We need the foot that presses against the underside of a desk, often bare chipboard, with 1.5 kN. Keep the mean pressure well under 2 MPa.

It sits on a clamp screw. The screw's shoulder is 10 mm across, with a 7 mm spigot 3.5 mm long above it. The screw turns and the plate must not. A 9 mm washer, 0.8 mm thick, and a screw head 2.2 mm high lie on top of the spigot and must never touch the desk.

On one side a steel jaw rises beside the lower part of the travel, and its screw heads come to 25.7 mm from the screw's axis. The other directions are free. The piece is used indoors, and the yearly number is 100,000.

Screw heads on one side limit the half width, so area has to come from length. The plate is an oblong with round ends, 92 x 46 mm, which passes the heads by 2.7 mm.

It is 3 mm S355, blanked, dished, trimmed and pierced. The dish is 4.5 mm deep. Spigot end, washer and screw head rise 3.5 mm from its floor, so they stay 1 mm below the desk. Its walls slope at 40° with 5 mm radii, easy to press in one hit.

The flat rim, about 6 mm wide, bears on some 1,300 mm², which makes 1.1 MPa. A round plate of 46 mm with the same rim would press with 2 MPa.

The 7.4 mm hole turns freely on the spigot and leaves the shoulder a ring of 35 mm², at 42 MPa. The price of the oblong shape is that, low in its travel, a finger must keep it parallel to the jaw's upright.

The model, in CadQuery:

```python
"""Pressure plate, drawn upside down: the rim's desk side lies on z = 0 and the dish rises above it.
For desks over 55 mm, a finger keeps it parallel to the jaw's upright while it passes."""

from math import radians, tan
import cadquery as cq

FORM_SLOPE, FORM_R = 40, 5  # slope and inner bend radius of the dish's walls
SPIGOT_HOLE = 7.4
PRESSURE_L, PRESSURE_W, PRESSURE_T, PRESSURE_RIM, PRESSURE_DEPTH = 92, 46, 3, 9, 4.5

dish_l = PRESSURE_L - 2 * PRESSURE_RIM
dish_w = PRESSURE_W - 2 * PRESSURE_RIM
grow = PRESSURE_T * tan(radians(FORM_SLOPE / 2))
inner_wire = cq.selectors.LengthNthSelector(0)

# the panel with the raised outside of the dish
form = (
    cq.Workplane("XY")
    .slot2D(PRESSURE_L, PRESSURE_W, 90)
    .extrude(PRESSURE_T)
    .faces(">Z")
    .workplane(origin=(0, 0, 0))
    .slot2D(dish_l + 2 * grow, dish_w + 2 * grow, 90)
    .extrude(PRESSURE_DEPTH, taper=90 - FORM_SLOPE)
)
form = form.faces(">Z").edges().fillet(FORM_R + PRESSURE_T)
form = form.faces("|Z").faces(">Z[1]").wires(inner_wire).edges().fillet(FORM_R)

# the hollow of the dish
hollow = (
    cq.Workplane("XY")
    .slot2D(dish_l, dish_w, 90)
    .extrude(PRESSURE_DEPTH, taper=90 - FORM_SLOPE)
)
form = form.cut(hollow)
form = form.faces("|Z").faces(">Z[2]").edges().fillet(FORM_R)
form = form.faces("<Z").wires(inner_wire).edges().fillet(FORM_R + PRESSURE_T)

plate = form.faces(">Z").workplane(origin=(0, 0, 0)).hole(SPIGOT_HOLE)

result = plate
```
